Each of a centrifuge's two lid latches is built on one plate, 6,000 a year. It stands between the case's base and deck and takes the lid's pull down to the base.

Datum: the eccentric's axis; x to the rear, y up, z out of the front face, where the claw runs.
- Base at y = −207, deck's underside at y = 73. Fixings at x = −18 and 14, z = −22: M6 threads in the base, M4 screws through the deck.
- Eccentric's journal: 13.9 mm.
- 6 mm pins at (−7, 24), (10.7, −22.6) and (44, 48).
- Gear motor behind: M4 threads at x = ±15, y = −35 and 13. The claw sweeps over its screws.
- Switches, M2: (−36.1, 47.0), (−37.7, 56.4), (−25.8, −15.7), (−32.6, −8.9).

The claw pulls upward 3 mm in front of the face: about 200 N in use, and 12 kN once if the rotor bursts, when bending is allowed but not letting go. Damp air.

A channel joins base and deck in one piece: 4 mm S355, laser cut, bent twice and zinc plated. Both flanges turn back, away from the claw, and reach 33 mm behind the face. The foot has 6.6 mm holes for the M6 bolts; the upper flange is tapped M4.

The plate is 53 mm wide at the foot and grows to 98 mm where the switches and the spring's pin need it. Journal bore, 14.0 mm, and pin holes are reamed in one jig, since they time the claw. The motor's screws are countersunk, so the claw passes over them.

In a burst the web carries 12,000 / (53 × 4) = 57 MPa in tension, and bends too, since the claw pulls 5 mm off its middle. The foot is weaker. Between the bolt heads and the web it starts to fold at about 2 × (355 × 53 × 4² / 4) / 14.75 = 10 kN. That misses the 12 kN, and only a burst test can show whether the folded foot still holds. In daily use 200 N is no strain.

The part in OpenSCAD (millimetres):

```openscad
// Latch plate.

$fn = 96;

FOOT_H = 16;
BASE_T = 12;
DECK = 310;
SHEET = 2;
BRACKET = 4;
FLOOR = FOOT_H + BASE_T;
LATCH_Z = 235;
JOURNAL_D = 13.9;
GUIDE_PIN = [-7, 24];
STOP_PIN = [10.7, -22.6];
ANCHOR_PIN = [44, 48];
DOWEL_HOLE = 5.97;
GEARBOX_SCREWS = [for (x = [-15, 15], y = [-35, 13]) [x, y]];
LATCH_SCREWS = [for (x = [-18, 14]) [x, -22]];
LATCH_FLANGE = [-28, 25, -33];
SWITCHES = [[-36.9, 51.7, -80], [-29.2, -12.3, -45]];  // x, y, turn: lid down; claw down and over its hook
SWITCH_HOLES = [[-4.75, 0], [4.75, 0]];

s = 2 * BRACKET;
top = DECK - SHEET - LATCH_Z;
foot = FLOOR - LATCH_Z;
front = LATCH_FLANGE[0];
rear = LATCH_FLANGE[1];
edge = LATCH_FLANGE[2];
screw_r = 2.25;
sink_r = 4.5;
eps = 0.01;

function xy(p) = [p[0], p[1]];
function unit(v) = v / norm(v);

// The arc that rounds corner p between its neighbours a and b.
function corner(a, p, b, steps = 24) =
    len(p) < 3 ? [xy(p)] :
    let (
        u = unit(xy(a) - xy(p)),
        v = unit(xy(b) - xy(p)),
        half = acos(u * v) / 2,
        m = unit(u + v),
        c = xy(p) + m * p[2] / sin(half),
        middle = atan2(-m[1], -m[0]),
        sweep = sign(cross(v, u)) * (180 - 2 * half)
    )
    [for (i = [0:steps])
        let (angle = middle + sweep * (i / steps - 0.5))
        c + p[2] * [cos(angle), sin(angle)]];

// A polygon; a third number rounds that corner.
module outline(points) {
    n = len(points);
    polygon([for (i = [0:n - 1])
        each corner(points[(i + n - 1) % n], points[i], points[(i + 1) % n])]);
}

// Round holes down through the plate.
module holes(places, d) {
    for (p = places)
        translate([p[0], p[1], -BRACKET - eps])
            cylinder(h = BRACKET + 2 * eps, d = d);
}

// The section of a square bend in sheet t with inner radius r; its ends run into the legs.
module bend(t, r) {
    intersection() {
        difference() {
            circle(r + t);
            circle(r);
        }
        square(r + t);
    }
    translate([-eps, r]) square([2 * eps, t]);
    translate([r, -eps]) square([t, 2 * eps]);
}

// A flange bent down from the plate, with its outer face at y and the plate on the side of way.
module flange(y, way, d) {
    translate([0, y, 0])
        mirror([0, way > 0 ? 1 : 0, 0]) {
            translate([front, -s, -s])
                rotate([90, 0, 90])
                    linear_extrude(rear - front)
                        bend(BRACKET, BRACKET);
            difference() {
                rotate([90, 0, 0])
                    linear_extrude(BRACKET)
                        outline([[front, -s], [rear, -s], [rear, edge, 3], [front, edge, 3]]);
                for (p = LATCH_SCREWS)
                    translate([p[0], eps, p[1]])
                        rotate([90, 0, 0])
                            cylinder(h = BRACKET + 2 * eps, d = d);
            }
        }
}

difference() {
    union() {
        translate([0, 0, -BRACKET])
            linear_extrude(BRACKET)
                outline([
                    [front, top - s], [front, top - s - 3], [-46, top - s - 3, 5], [-46, -25, 5],
                    [front, -60], [front, foot + s], [rear, foot + s], [rear, -45],
                    [52, 30, 5], [52, 56, 5], [rear, 56, 3], [rear, top - s]
                ]);
        flange(top, -1, 4);
        flange(foot, 1, 6.6);
    }

    holes([[0, 0]], JOURNAL_D + 0.1);
    holes([GUIDE_PIN, STOP_PIN], DOWEL_HOLE);
    holes([ANCHOR_PIN], 6);
    for (f = SWITCHES)
        translate([f[0], f[1], 0])
            rotate([0, 0, f[2]])
                holes(SWITCH_HOLES, 2);

    holes(GEARBOX_SCREWS, 2 * screw_r);
    for (p = GEARBOX_SCREWS)
        translate([p[0], p[1], screw_r - sink_r])
            cylinder(h = sink_r - screw_r + eps, r1 = screw_r, r2 = sink_r + eps);
}
```
